Under the right foot of a walking exoskeleton lies a plate on which the patient stands in their own shoe. It also links the foot to the machine's ankle, which stands beside the shoe.

Datum: ankle axis; X forward, Y up, Z outboard.

- The ankle bracket stands on the plate at Y −39.5, from X −37 to 88 and Z −4 to 18, with M4 threads at X −20, 30 and 81, Z 1 and 12.
- A heel cup 124 mm wide, centred on Z −66, reaches from X −108 to 88. Its M3 screws come from above at X −46, 15 and 78, 52.5 mm either side of the cup's centre.
- The forefoot needs support to X 180.
- A rubber tread is bonded underneath, so the underside must be flat and smooth.
- Leaning forward on the ankle's stop brings 50 N·m through the bracket.
- It is swung at every step, so keep it light. 50 a year.

The bracket feeds 50 N·m in at one edge, and every gram is swung at the end of the leg. That asks for a strong light alloy with thickness only where it works: 7075-T6, milled.

The plate is 8 mm thick as far as X 92, just past the bracket. Over the full 124 mm width, 50 N·m gives 50,000 / (124 × 8² / 6) = 38 MPa. Because the moment enters from the side strip, the bracket's front corner sees more, an estimated 110 MPa, still to be tested. A 20 mm radius blends the strip into the foot there, against 4 mm at the rear.

From X 92 the top slopes down to 3 mm at the toe, where little moment is left. The underside stays flat for the tread.

The heel is a full 62 mm radius, to match the cup, and the toe corners are 28 mm. The six M4 holes are countersunk from below to keep the heads out of the tread. The cup's M3 threads go right through.

The model, in OpenSCAD:

```openscad
// Sole plate right.

$fn = 96;

ANKLE_H = 49;
CLEARANCE = 4.5; // hole of an M4 screw
COUNTERSINK = 2.24; // head of ISO 10642, in diameters
ANKLE_Z0 = -4;
ANKLE_Z1 = 18;
ANKLE_STRIP_X = [-37, 88];
ANKLE_STRIP_SCREWS = [for (x = [-20, 30, 81], z = [1, 12]) [x, z]];
// the width takes a size 44 shoe
FOOT_W = 124;
HEEL_X = -108;
TOE_X = 180;
TOE_R = 28;
SOLE_T = 8;
TREAD_T = 1.5;
// thick where the bracket takes the ankle's moment out of it, and thin toward the toes
SOLE_TAPER_X = 92;
SOLE_TOE_T = 3;
SOLE_BLEND = 20;
CUP_T = 4;
CUP_FLANGE = [15, 3];
CUP_SCREWS = [for (x = [-46, 15, 78], s = [-1, 1]) [x, s * (FOOT_W - CUP_T - CUP_FLANGE[0]) / 2]];
FOOT_Z = ANKLE_Z0 - FOOT_W / 2;
SOLE_Y = -ANKLE_H + TREAD_T + SOLE_T;
SOLE_SLOPE = atan2(SOLE_T - SOLE_TOE_T, TOE_X - SOLE_TAPER_X);
eps = 0.01;

module panel(x0, x1, y0, y1, radius) {
    translate([x0 + radius, y0 + radius])
        offset(r = radius)
            square([x1 - x0 - 2 * radius, y1 - y0 - 2 * radius]);
}

// Fills the inner corner at the origin, between +x and +y.
module corner_fillet(radius) {
    difference() {
        translate([-1, -1]) square(radius + 1);
        translate([radius, radius]) circle(radius);
    }
}

module plain(d, depth) {
    translate([0, 0, -eps]) cylinder(d = d, h = depth + 2 * eps);
}

module countersunk(d, depth) {
    head = COUNTERSINK * d;
    sink = (head - CLEARANCE) / 2;
    plain(CLEARANCE, depth);
    translate([0, 0, -eps])
        cylinder(r1 = head / 2 + eps, r2 = CLEARANCE / 2, h = sink + eps);
}

module heel_outline() {
    hull() {
        translate([HEEL_X + FOOT_W / 2, 0]) circle(FOOT_W / 2, $fn = 192);
        for (s = [-1, 1])
            translate([TOE_X - TOE_R, s * (FOOT_W / 2 - TOE_R)]) circle(TOE_R);
    }
}

module sole_outline() {
    translate([0, FOOT_Z]) heel_outline();
    panel(ANKLE_STRIP_X[0], ANKLE_STRIP_X[1], FOOT_Z, ANKLE_Z1, 1.5);
    translate([ANKLE_STRIP_X[0], ANKLE_Z0]) mirror([1, 0]) corner_fillet(4);
    translate([ANKLE_STRIP_X[1], ANKLE_Z0]) corner_fillet(SOLE_BLEND);
}

module sole_plate_right() {
    difference() {
        translate([0, SOLE_Y, 0])
            rotate([90, 0, 0])
                linear_extrude(SOLE_T) sole_outline();

        // taper toward the toes
        linear_extrude(4 * FOOT_W, center = true)
            polygon([
                [SOLE_TAPER_X, SOLE_Y],
                [2 * TOE_X, SOLE_Y - (2 * TOE_X - SOLE_TAPER_X) * tan(SOLE_SLOPE)],
                [2 * TOE_X, SOLE_Y + 1],
                [SOLE_TAPER_X, SOLE_Y + 1]
            ]);

        for (p = ANKLE_STRIP_SCREWS)
            translate([p[0], SOLE_Y - SOLE_T, p[1]])
                rotate([-90, 0, 0]) countersunk(4, SOLE_T);

        for (p = CUP_SCREWS)
            translate([p[0], SOLE_Y, FOOT_Z + p[1]])
                rotate([90, 0, 0]) plain(3, SOLE_T);
    }
}

sole_plate_right();
```
